This circuit board carries a lithography controller's isolated inputs and outputs; 300 are needed a year. Seen from the component side, x from the centreline and y from the tab tips, its IEEE 796 cage takes 304.8 x 171.45 x 1.6 mm with 7.62 mm long tabs, 171.88 and 78.23 wide, at x -55.97 and 97.03; 2.4 mm ejector pins pull 150 N each at x ±146.05, y 165.1, and the ejectors' slot floors swing from top edge to side, 6.35 off the pin. Square 0.64 mm tails at 2.54 pitch enter from three 2 x 25 headers (x 0, ±88.9; y 157.48, 160.02) and socket strips: rows at y 152.4 (x -8.89 to 8.89; 80.01 to 97.79) and 135.89 (x -17.78 to 2.54; 78.74 to 99.06), columns at x 81.28, -15.24 (y 69.85 to 107.95) and -25.4 (y 115.57 to 130.81); fourteen capacitors have 0.5 mm leads, thirteen pairs 5.08 apart, one 7.62.

The cage and sockets settle the outline, so the work is in edges and holes. FR4 laminate, drilled, plated, etched and routed, gives the circuit and the shape without a mould.

The tab tips are bevelled at 30 degrees for 0.76 mm on both faces, to spread the socket springs, and their corners are cut by 0.5 mm. The tab roots have 1 mm radii, because a router can't cut a sharp inside corner.

The top corners are cut back by 6.35 mm. A square corner would be 8.98 mm from the ejector's pin and jam a slot floor that passes at 6.35. The pivot holes are 2.8 mm, so the 2.4 mm pins turn freely. Between hole and cut corner 3.09 mm remains: 150 / (2 x 3.09 x 1.6) = 15 MPa in shear, which is low for FR4.

Square tails measure 0.91 mm across their corners and get 1.0 mm holes. The capacitors' 0.5 mm leads get 0.8 mm, placed by the circuit layout.

The model, in CadQuery:

```python
"""Main board. Component side up. The holes of the small parts are drilled from the layout."""

from math import radians, tan
import cadquery as cq

GRID = 2.54
CARD_W, CARD_H, BOARD_T = 304.8, 171.45, 1.6
CORNER = 6.35  # chamfer of the top corners, and the ejector pivots' distance from both edges
PIVOT_X, PIVOT_Y, PIVOT_HOLE = CARD_W / 2 - CORNER, CARD_H - CORNER, 2.8
TAB_H, TAB_CHAMFER, TAB_ROOT_R = 7.62, 0.5, 1
BEVEL_ANGLE, BEVEL_L = 30, 0.76
TABS = {"P1": (-55.97, 171.88, 43, 3.9624), "P2": (97.03, 78.23, 30, GRID)}  # IEEE 796 tabs: centre, width, fingers a face, pitch
PIN_HOLE = 1.0
HEADER_COLS, HEADER_ROW, HEADER_WAYS = (25, 60, 95), 63, 25
LOGIC_BEADS = [(15, 21), (45, 21), (82, 21), (116, 22.5), *[(col, 9) for col in (46.5, 66.5, 75.5, 96.5, 106.5, 116.5)]]
FIELD_BEADS = [(40.5, 44), (78.5, 44), (116, 44.5)]
BEADS = LOGIC_BEADS + FIELD_BEADS
BEAD_SPAN = 2
FILM_CELL = (87.5, 56)
FILM_SPAN = 3
LEAD_HOLE = 0.8
STRIPS = {  # pins: column and row of pin 1, and whether the strip runs down or, seen from the solder side, to the left from there
    "Left": {8: (28.5, 60, False), 9: (29, 53.5, False), 16: (28, 42.5, True)},
    "Middle": {8: (63.5, 60, False), 9: (67, 53.5, False), 16: (66, 42.5, True), 7: (70, 51.5, True)}}


def spot(col, row):
    """A grid point seen from the solder side: x to the right of the centreline, y up from the tab tips. Drilling from the component side negates x."""
    return col * GRID - CARD_W / 2, row * GRID


def strip_cells(count, col, row, down):
    return [(col, row - k) if down else (col - k, row) for k in range(count)]


def module_cells(name):
    return [cell for count, strip in STRIPS[name].items() for cell in strip_cells(count, *strip)]


def header_cells(col):
    """Grid points of a header's tails, in the order of its pins."""
    return [(col + HEADER_WAYS // 2 - k, HEADER_ROW - j) for k in range(HEADER_WAYS) for j in (1, 0)]


def lead_cells(cell, span):
    return [(cell[0], cell[1] + side * span / 2) for side in (1, -1)]


def drill(body, points, diameter):
    return body.faces(">Z").workplane(origin=(0, 0, 0)).pushPoints(points).hole(diameter)


board = (
    cq.Workplane("XY")
    .box(CARD_W, CARD_H - TAB_H, BOARD_T, centered=(True, False, False))
    .edges("|Z and >Y")
    .chamfer(CORNER)
    .translate((0, TAB_H, 0))
)
for centre, width, *_ in TABS.values():
    tab = (
        cq.Workplane("XY")
        .box(width, TAB_H, BOARD_T, centered=(True, False, False))
        .edges("|Z and <Y")
        .chamfer(TAB_CHAMFER)
        .translate((centre, 0, 0))
    )
    board = board.union(tab)
tab_roots = cq.selectors.BoxSelector(
    (-CARD_W / 2 + 1, TAB_H - 1, -1), (CARD_W / 2 - 1, TAB_H + 1, BOARD_T + 1)
)
board = board.edges("|Z").edges(tab_roots).fillet(TAB_ROOT_R)

for face, inward in (0, 1), (BOARD_T, -1):  # lead-in of the tabs
    bevel = (
        cq.Workplane("YZ")
        .polyline([(0, face), (BEVEL_L, face), (0, face + inward * BEVEL_L * tan(radians(BEVEL_ANGLE)))])
        .close()
        .extrude(CARD_W / 2, both=True)
    )
    board = board.cut(bevel)

board = drill(board, [(-PIVOT_X, PIVOT_Y), (PIVOT_X, PIVOT_Y)], PIVOT_HOLE)
cells = sum([*map(header_cells, HEADER_COLS), *map(module_cells, STRIPS)], [])
board = drill(board, [(-x, y) for x, y in (spot(*cell) for cell in cells)], PIN_HOLE)
cells = sum([lead_cells(cell, BEAD_SPAN) for cell in BEADS], lead_cells(FILM_CELL, FILM_SPAN))
board = drill(board, [(-x, y) for x, y in (spot(*cell) for cell in cells)], LEAD_HOLE)

result = board
```
